Needed: the piston for a 2.5 mL glass syringe, 2,400 a year. It slides 60 mm in a 7.28 mm bore, seals watery reagent at 0.15 MPa and wipes the glass clean.

Take the rod's shoulder as datum. The rod is 4 mm in diameter up to there. Beyond it stands a 6 mm tip with a 2.84 mm core and five round barbs of 3.1 mm. Their square backs start at 0.6 mm and repeat every 1.15 mm; the last barb tapers to a 2.5 mm nose. There must be no end play on the rod, and turning the rod must not loosen anything.

Two FKM rings, 5.5 × 1 mm, are available. At the upper stop the next part's face is 7.9 mm above the datum. Work takes 22.5 N both ways. If this syringe seizes alone it may see 250 N; the piston may then be spoiled.

PTFE slides on glass and bears the reagents, and it gives enough to be pressed warm over barbs. The piston is turned, 7.24 mm in diameter and 7.5 mm long, so 0.4 mm stays free at the upper stop.

A lip of 7.32 mm at the front, 0.5 mm long, presses on the glass and wipes it. Two grooves of 5.5 mm behind it hold the rings at 11 % squeeze, less than a standing seal would get, because these slide.

The 2.8 mm hole is 6 mm deep and has five round grooves, each 0.03 mm higher than its barb. The barbs thus draw the piston onto the shoulder and leave no end play. Being round, they allow the rod to turn.

Shoulder and nose push on about 10 mm², or 2.2 MPa at 22.5 N; the barbs pull on 6 mm², or 3.7 MPa. At 250 N either would yield, as the brief accepts.

The model, in build123d:

```python
"""Piston. Its lip seals and wipes the bore; the two rings back it up. The barbs are round, so that turning the rod undoes nothing."""

from build123d import *

LEAD_IN = 0.4
GLASS_D = 11
PLUG_D = 7.24
PISTON_L = 7.5
RING_Z = (2.5, 5)
PISTON_LIP_D, PISTON_LIP_L = 7.32, 0.5  # pressed on the glass ahead of the rings
PISTON_GROOVE = (5.5, 1.1)
PISTON_HOLE_D, PISTON_MOUTH_D, BARB_GROOVE_W = 2.8, 3, 0.6
TIP_L = 6
BARBS = 5
BARB_D = 3.1
BARB_L = 0.55
BARB_NECK = 0.6
BARB_PULL = 0.03  # the piston's grooves lie so much higher than the barbs, which draw it onto the rod's shoulder
BARB_Z = [BARB_NECK + k * (BARB_NECK + BARB_L) for k in range(BARBS)]
DOWN = (Align.CENTER, Align.CENTER, Align.MAX)


def entering(points, way):
    """Places for holes that are drilled at these points along a direction."""
    return [Plane(origin=p, z_dir=-Vector(way)).location for p in points]


def drilled(points, way, d, depth):
    with Locations(*entering(points, way)):
        Cylinder(d / 2, depth, align=DOWN, mode=Mode.SUBTRACT)


def section(profile):
    """The half section of a turned piece from (diameter, z) corners."""
    with BuildSketch(Plane.XZ) as half:
        Polygon(*[(d / 2, z) for d, z in profile], align=None)
    return half.sketch


Z = Vector(0, 0, 1)


def ring_grooves(heights, groove):
    d, width = groove
    for z in heights:
        revolve(section([(d, z - width / 2), (GLASS_D, z - width / 2), (GLASS_D, z + width / 2), (d, z + width / 2)]), Axis.Z, mode=Mode.SUBTRACT)


def piston_profile():
    lip = PISTON_L - PISTON_LIP_L
    return [(0, 0), (PLUG_D - 0.2, 0), (PLUG_D, 0.1), (PLUG_D, lip - LEAD_IN), (PISTON_LIP_D, lip), (PISTON_LIP_D, PISTON_L), (0, PISTON_L)]


with BuildPart() as piston:
    revolve(section(piston_profile()), Axis.Z)
    ring_grooves(RING_Z, PISTON_GROOVE)
    with Locations(*entering([(0, 0)], Z)):
        CounterSinkHole(PISTON_HOLE_D / 2, PISTON_MOUTH_D / 2, TIP_L, 90)
    drilled([(0, 0, z + BARB_PULL) for z in BARB_Z], Z, BARB_D, BARB_GROOVE_W)

result = piston.part
```
